A fan in each side of a robot's torso moves air through a round opening. We need the grille that closes the opening and carries the fan.

Datum: centre of the recess floor in the side panel, z outward. The recess is 88.3 mm across and about 5 deep at its middle; as the panel's face curves, it is only 2.5 deep at the lower front edge and 6 at the top. Inside it the panel is open to a diameter of 84. The panel has no threads there.

The fan is 60 mm square, 15 thick and weighs 32 g. Its bore is 57, its hub 26, and its four screw holes lie 50 apart both ways. It must stand a few millimetres behind the grille so that the outer openings also draw air.

Fingers must not reach the blades, and no screws should show from outside. The air is that of a dry assembly hall. Two go into each robot, 100 a year.

Free airflow, finger protection and hidden screws all have to fit in a disc of 88 mm. Printing in PA12 powder forms the grid, the fan's posts and the wall round them in one piece.

The grid has 57 square holes of 6.3 mm at a pitch of 8.5, so the bars are 2.2 wide. A finger does not pass. The open area is 57 × 6.3² = 2,260 mm², more than the 2,020 mm² between the fan's hub and bore.

At the four places diagonal to the centre the hole is left out. The solid there carries a 6.5 mm post, which holds the fan 6 mm back. Thread-forming screws go in from behind. Their holes stop 1.5 mm under the front face, so nothing shows.

The grid is 3.5 thick inside a raised rim of 4.5, which stands up to 2 mm out of the recess at the lower front. The rim rests on the panel's 2 mm ledge and is glued there, as the fan is light.

On posts alone, the 6 mm gap round the fan would be open to the inside of the torso. That is 4 × 60 × 6 = 1,440 mm² beside the grid's 2,260, so over a third of the fan's air could go round in the torso instead of through the grille. So the grille has a wall on its back, 80 mm inside, 83 outside and 6 deep, that ends in a 1.5 mm floor with a 57 mm hole, on which the fan lies. The wall passes the panel's 84 mm opening with 0.5 to spare all round. The outer openings still feed the fan: over the floor 4.5 mm stay free, which is π × 57 × 4.5 = 806 mm² round the hole, and the 20 openings centred outside it have 794.

CAD program (FreeCAD, mm):

```python
"""Grille. A round grid; the fan is screwed to its back."""

import math
import FreeCAD as App
import Part
from FreeCAD import Vector


def around(d, count, start=0.0):
    return [(d / 2 * math.cos(a), d / 2 * math.sin(a)) for a in (math.radians(start + 360 * k / count) for k in range(count))]


TAPPING_PILOT = 2.3
GRILLE_D = 88
FAN_SCREWS = around(70.7, 4, 45)
FAN_STAND = 6
FAN_BORE = 57
DUCT = (83, 80, 1.5)  # the wall between grille and fan: outside, inside, and thickness of its floor


def half_section(*corners):
    """The sketch of a turned piece, from (radius, z); a third number chamfers that corner."""
    points = []
    for before, (r, z, *broken), after in zip(corners[-1:] + corners, corners, corners[1:] + corners[:1]):
        here = Vector(r, 0, z)
        if broken:
            for other in (before, after):
                direction = (Vector(other[0], 0, other[1]) - here).normalize()
                points.append(here + direction * broken[0])
        else:
            points.append(here)
    return Part.Face(Part.makePolygon(points + points[:1]))


def turned(section):
    return section.revolve(Vector(0, 0, 0), Vector(0, 0, 1), 360)


def rods(z, spots, d, depth):
    """Round posts or holes from height z downward."""
    return [Part.makeCylinder(d / 2, depth, Vector(x, y, z - depth)) for x, y in spots]


t, pitch = 4.5, 8.5
cells = [(i * pitch, k * pitch) for i in range(-4, 5) for k in range(-4, 5) if math.hypot(i, k) < 4.2 and not abs(i) == abs(k) == 3]
grille = turned(half_section((0, 0), (GRILLE_D / 2, 0), (GRILLE_D / 2, t, 0.8), (GRILLE_D / 2 - 4, t), (GRILLE_D / 2 - 5, t - 1), (0, t - 1)))
grille = grille.cut([Part.makeBox(6.3, 6.3, t, Vector(x - 6.3 / 2, y - 6.3 / 2, 0)) for x, y in cells])

# The wall keeps the fan from drawing on the torso's inside; the fan lies on its floor.
outside, inside, floor = DUCT
wall = turned(half_section((FAN_BORE / 2, -FAN_STAND), (outside / 2, -FAN_STAND), (outside / 2, 0), (inside / 2, 0), (inside / 2, floor - FAN_STAND), (FAN_BORE / 2, floor - FAN_STAND)))
grille = grille.fuse([wall] + rods(0, FAN_SCREWS, 6.5, FAN_STAND)).removeSplitter()
grille = grille.cut(rods(2, FAN_SCREWS, TAPPING_PILOT, FAN_STAND + 2))

result = grille
Part.show(result)
```
